The front electronics of an underwater vehicle slide into its dry hull as one unit on this part, which also pushes their connector home. Distances are forward of the hull's mid-length and from its axis. A bulkhead's rear face is at 284 mm, with M4 holes 12 mm up, at 0 and 60 mm to each side. The connector's flange seats at 87 mm, facing aft, centred 52 mm below the axis; its body is 72 x 24 mm, its M3 screws are 84 mm apart, and it takes about 100 N to mate. Two circuit boards, 120 x 76 and 80 x 60 mm, lie side by side, both centred at 190 mm, the larger 55 mm to port and the smaller 50 mm to starboard, with their undersides 4 mm below the axis. Their corner holes, for M3, lie 4.5 mm in from the edges. Wires rise to them from below. The hull's bore is 110 mm in radius. Ten a year.

One bent sheet can join bulkhead, boards and connector, so I use 3 mm 5052-H32, which bends without cracking at the 4 mm inside radius chosen. Laser cutting puts every opening in before bending.

The deck is 190 mm wide, enough for both boards side by side, and lies low enough for 10 mm self-clinching standoffs, which start flush with its underside and leave 7 mm between sheet and boards. Eight holes take the standoffs. Three 44 x 22 mm openings along the middle let the wires up between the boards.

At the front the sheet turns up 22 mm above the axis for the three bulkhead screws. At the rear it turns down as a tongue with the connector's cut-out and two threads. Mating pushes 100 N about 40 mm below the deck, which bends the sheet, where its openings leave 160 mm of width, at 4,000 / (160 × 3² / 6) = 17 MPa. The tongue narrows towards its foot to stay clear of the round hull.

CAD program (build123d, mm):

```python
"""Fore tray."""

from math import radians, tan
from build123d import *

CLEAR = {3: 3.4, 4: 4.5, 5: 5.5, 6: 6.6}
SPIGOT_END = 288
TUBE_D = 20
BULKHEAD_T = 4
HEAT_PLATE_T = 6
TRAY_T = 3
TRAY_Z = -14
TRAY_FROM = 84
TRAY_Y = 95
TRAY_BOLTS, TRAY_WAYS = [(y, 12) for y in (-60, 0, 60)], [(x, 0) for x in (120, 182, 244)]
TRAY_WAY = (44, 22, 6)
DOCK_T, DOCK_Z, DOCK_FOOT = 4, -52, -72  # reach of the connector's cut to each side of the sheet's middle, height of its centre and of the tongue's foot
DRAWER = (72, 24)
DRAWER_BOLT_Y = 42
STANDOFF_D = 4.2
STANDOFF_L = 10
BOARD_EDGE = 4.5
BOARDS = {"driver": (60, 76), "power": (110, 70), "controller": (120, 76), "telemetry": (80, 60)}
DRIVER_AT, POWER_AT, CONTROLLER_AT, TELEMETRY_AT = [(x, side * 54) for side in (-1, 1) for x, _ in TRAY_WAYS], [(182, -53), (182, 53)], (190, 55), (190, -50)
X, Y, Z = Vector(1, 0, 0), Vector(0, 1, 0), Vector(0, 0, 1)
SIDES = (-1, 1)


def at(point, way=Z, x=None):
    return Plane(point, x_dir=x, z_dir=way).location


def each(frames, places):
    return [f * p for f in frames for p in places]


def outline(points, plane=Plane.XZ):
    """A closed outline through (u, v); a third number rounds that corner."""
    with BuildSketch(plane) as sketch:
        Polygon(*[p[:2] for p in points], align=None)
        for u, v, r in (p for p in points if len(p) > 2):
            fillet(sketch.vertices().sort_by_distance((u, v, 0))[0], r)
    return sketch.sketch


def mirrored(half):
    """The corners of an outline that is symmetric about u = 0."""
    return [*half, *[(-p[0], *p[1:]) for p in reversed(half)]]


def centre_line(corners):
    """Straights and arcs through (x, y, z); a fourth number is the radius of the bend at that corner."""
    points = [Vector(c[:3]) for c in corners]
    edges, here = [], points[0]
    for before, corner, after, row in zip(points, points[1:], points[2:], corners[1:]):
        inward, onward = (corner - before).normalized(), (after - corner).normalized()
        reach = row[3] * tan(radians(inward.get_angle(onward)) / 2)
        start, end = corner - inward * reach, corner + onward * reach
        if (start - here).length > 1e-4:
            edges.append(Edge.make_line(here, start))
        edges.append(Edge.make_tangent_arc(start, inward, end))
        here = end
    return Wire([*edges, Edge.make_line(here, points[-1])])


def sheet_section(corners, t, plane):
    """Bent sheet seen along its bends: corners of its middle line, with the inside radius of each bend."""
    middle = centre_line([(c[0], c[1], 0, *[r + t / 2 for r in c[2:]]) for c in corners])
    rims = []
    for side in SIDES:
        beside = lambda edge, u: edge @ u + Z.cross(edge % u) * side * t / 2
        rims += [Edge.make_line(beside(e, 0), beside(e, 1)) if e.geom_type == GeomType.LINE else Edge.make_three_point_arc(beside(e, 0), beside(e, 0.5), beside(e, 1)) for e in middle.edges()]
    rims += [Edge.make_line(*[middle @ u + Z.cross(middle % u) * side * t / 2 for side in SIDES]) for u in (0, 1)]
    return plane * Face(Wire(rims))


def cope(places, d=TUBE_D, length=80):
    """Round holes of diameter d along each place's z."""
    with Locations(*places):
        Cylinder(d / 2, length, mode=Mode.SUBTRACT)


def board_holes(kind):
    return [(i * (BOARDS[kind][0] / 2 - BOARD_EDGE), j * (BOARDS[kind][1] / 2 - BOARD_EDGE)) for i in SIDES for j in SIDES]


def on_tray(x, y, turn=0):
    return Pos(x, y, TRAY_Z + STANDOFF_L) * Rot(0, 0, turn)


BOARD_PLACES = {"driver": [on_tray(x, y, 0 if y > 0 else 180) for x, y in DRIVER_AT], "power": [at((*p, TRAY_Z + TRAY_T - STANDOFF_L), -Z, -X) for p in POWER_AT],
                "controller": [on_tray(*CONTROLLER_AT)], "telemetry": [on_tray(*TELEMETRY_AT)]}
BAY_BOARDS = (("controller", "telemetry"), ("driver", "power"))
BOARD_FEET = {kind: each(places, [Pos(h) for h in board_holes(kind)]) for kind, places in BOARD_PLACES.items()}
BULKHEAD_FROM = SPIGOT_END - BULKHEAD_T
PLATE_FROM = (BULKHEAD_FROM, SPIGOT_END - HEAT_PLATE_T)


def drawer_opening(place):
    """The cut-out and the two threads of one half of a drawer connector."""
    with BuildPart() as opening:
        with BuildSketch(Plane(place)):
            RectangleRounded(DRAWER[0] + 1, DRAWER[1] + 1, 2)
            with Locations(*[(s * DRAWER_BOLT_Y, 0) for s in SIDES]):
                Circle(1.5)
        extrude(amount=DOCK_T, both=True)
    return opening.part


bay = 0

x, z, tongue = PLATE_FROM[bay] - TRAY_T / 2, TRAY_Z + TRAY_T / 2, TRAY_FROM + TRAY_T / 2
with BuildPart() as plate:
    extrude(sheet_section([(tongue, DOCK_FOOT), (tongue, z, 4), (x, z, 4), (x, 22)], TRAY_T, Plane.XZ), TRAY_Y, both=True)
    extrude(outline(mirrored([(56, DOCK_FOOT, 8), (TRAY_Y, TRAY_Z - 12, 8), (TRAY_Y, 30)]), Plane.YZ), SPIGOT_END, dir=X, mode=Mode.INTERSECT)
    add(drawer_opening(at((tongue, 0, DOCK_Z), X, Y)), mode=Mode.SUBTRACT)
    cope([at((x, y, h), X) for y, h in TRAY_BOLTS], CLEAR[4], 2 * TRAY_T)
    with BuildSketch():
        with Locations(*TRAY_WAYS):
            RectangleRounded(*TRAY_WAY)
    extrude(amount=2 * TRAY_Z, mode=Mode.SUBTRACT)
    cope([p for kind in BAY_BOARDS[bay] for p in BOARD_FEET[kind]], STANDOFF_D)

result = plate.part
```
